Design the screw that clamps a 35 mm² cable in a switch terminal. It pushes on a fixed copper tongue, and the cage it is threaded through rises towards the installer. Distances are from the tongue's front face.

- Cage thread: M6 × 1 through 4 mm of steel. The cage's front is at 5.05 mm when open and 13.45 when fully closed.
- The installer reaches it through a 6.8 mm hole with a 4 mm hexagon key, at 3.5 N·m.
- A rib inside the housing stands at 17.7 mm. The screw has to stay between tongue and rib, and must not fall out when loosened.
- It turns on the spot and doesn't move along its axis.
- Indoor board, retightened now and then over many years.
- 600,000 a year.

The two ends of the room fix the length. A 14.5 mm shank lets the cage rise to 13.45 mm and still stay 1 mm clear of the head. With a 3 mm head the screw is 17.5 mm long, so it has about 0.2 mm of end play under the rib.

The head is 8.6 mm across: it can't leave through the 6.8 mm hole, while the key still can enter. The hexagon is 2.4 mm deep.

At 3.5 N·m the screw pushes with about 2.9 kN (T/0.2d), or 145 MPa over the thread's 20.1 mm². Cold-headed boron steel, quenched to 34 HRC, carries that easily and keeps the small socket from rounding. The thread stops 1 mm short of the head. Zinc plating suits an indoor board.

The part in FreeCAD (millimetres):

```python
"""Terminal screw."""

import math

import FreeCAD as App
import Part
from FreeCAD import Vector

SCREW_D = 6
SCREW_L = 14.5
HEAD_D = 8.6
HEAD_H = 3
KEY, KEY_DEPTH = 4, 2.4

shank = Part.makeCylinder(SCREW_D / 2, SCREW_L)
head = Part.makeCylinder(HEAD_D / 2, HEAD_H, Vector(0, 0, SCREW_L))
rims = [e for e in head.Edges if isinstance(e.Curve, Part.Circle)]
head = head.makeChamfer(0.3, rims)
screw = shank.fuse(head).removeSplitter()

# Hexagon socket, KEY across flats, with a corner on +x
corner_r = KEY / 2 / math.cos(math.pi / 6)
floor_z = SCREW_L + HEAD_H - KEY_DEPTH
corners = [
    Vector(
        corner_r * math.cos(i * math.pi / 3),
        corner_r * math.sin(i * math.pi / 3),
        floor_z,
    )
    for i in range(6)
]
hexagon = Part.Face(Part.makePolygon(corners + corners[:1]))
socket = hexagon.extrude(Vector(0, 0, KEY_DEPTH))

result = screw.cut(socket)
Part.show(result)
```
